This is the housing of a cylindrical M18 sensor, clamped in a bracket by two nuts. 100,000 are needed a year. Positions are from its front end.

- Outside: M18 x 1. Nuts, washers and bracket occupy 15.6 mm and need 25 mm of adjustment.
- Load: 11.1 kN of tension with 20 N·m of twist, between nuts anywhere on the thread.
- Front: a plastic cap's skirt, 14.68 mm across with crush ribs to 14.8 mm, enters 4.5 mm; its shoulder stops on the end face.
- Rear: a soft plug's flange stops at 58 mm. Its skirt, 15.8 mm across and 5 mm long, needs 0.3 mm of squeeze.
- A label 13.5 mm wide and 0.1 mm thick sits at the rear. Nuts of 16.92 mm minor diameter must pass over it.
- Inside: a circuit board 12.7 x 1 mm on the axis, at least 0.5 mm clear of metal, then resin.
- Coolant splash, -25 to +70 °C.

The tension decides the wall. The cap's skirt calls for a 14.6 mm seat, which leaves 1.06 mm under the thread's root, or 52 mm². That gives 213 MPa of tension, 231 MPa with the twist, against about 310 MPa for brass C360. Plastic would fail.

It is turned from drawn tube whose 14 mm bore stays as drawn and clears the board by about 0.6 mm. Only the seats are bored: 5 mm deep in front and 15.5 mm across by 5.5 mm deep behind. Each is 0.5 mm deeper than its skirt, so the end pieces stop on their shoulders and resin keys into the space left.

The thread runs 43 mm, against the 40.6 mm that stack and adjustment need. Behind a 1.2 mm run-out the outside drops to 16.6 mm, below the thread's root. The tool runs out there, and the label brings it to 16.8 mm, which still passes the nuts. Small chamfers lead both skirts in. Nickel plating protects the brass from coolant.

The model, in OpenSCAD:

```openscad
// Barrel.

$fn = 96;

THREAD_D = 18;
THREAD_L = 43;
THREAD_CHAMFER = 0.6;
BARREL_L = 58;
PLAIN_D = 16.6;
RUN_OUT = 1.2;
BORE_D = 14;  // the drawn tube's own bore
EDGE = 0.15;
SEAT_D = 14.6;  // the wall over the cap's seat bears 11.1 kN with 20 N m of twist
SEAT_L = 5;
PLUG_SEAT_D = 15.5;
PLUG_SEAT_L = 5.5;

crest = THREAD_D / 2;
plain = PLAIN_D / 2;
bore = BORE_D / 2;
seat = SEAT_D / 2;
rear = PLUG_SEAT_D / 2;

module barrel() {
    rotate_extrude()
        polygon([
            [seat + EDGE, 0],
            [crest - THREAD_CHAMFER, 0],
            [crest, THREAD_CHAMFER],
            [crest, THREAD_L],
            [plain, THREAD_L + RUN_OUT],
            [plain, BARREL_L],
            [rear + EDGE, BARREL_L],
            [rear, BARREL_L - EDGE],
            [rear, BARREL_L - PLUG_SEAT_L],
            [bore, BARREL_L - PLUG_SEAT_L - rear + bore],
            [bore, SEAT_L + seat - bore],
            [seat, SEAT_L],
            [seat, EDGE]
        ]);
}

barrel();
```
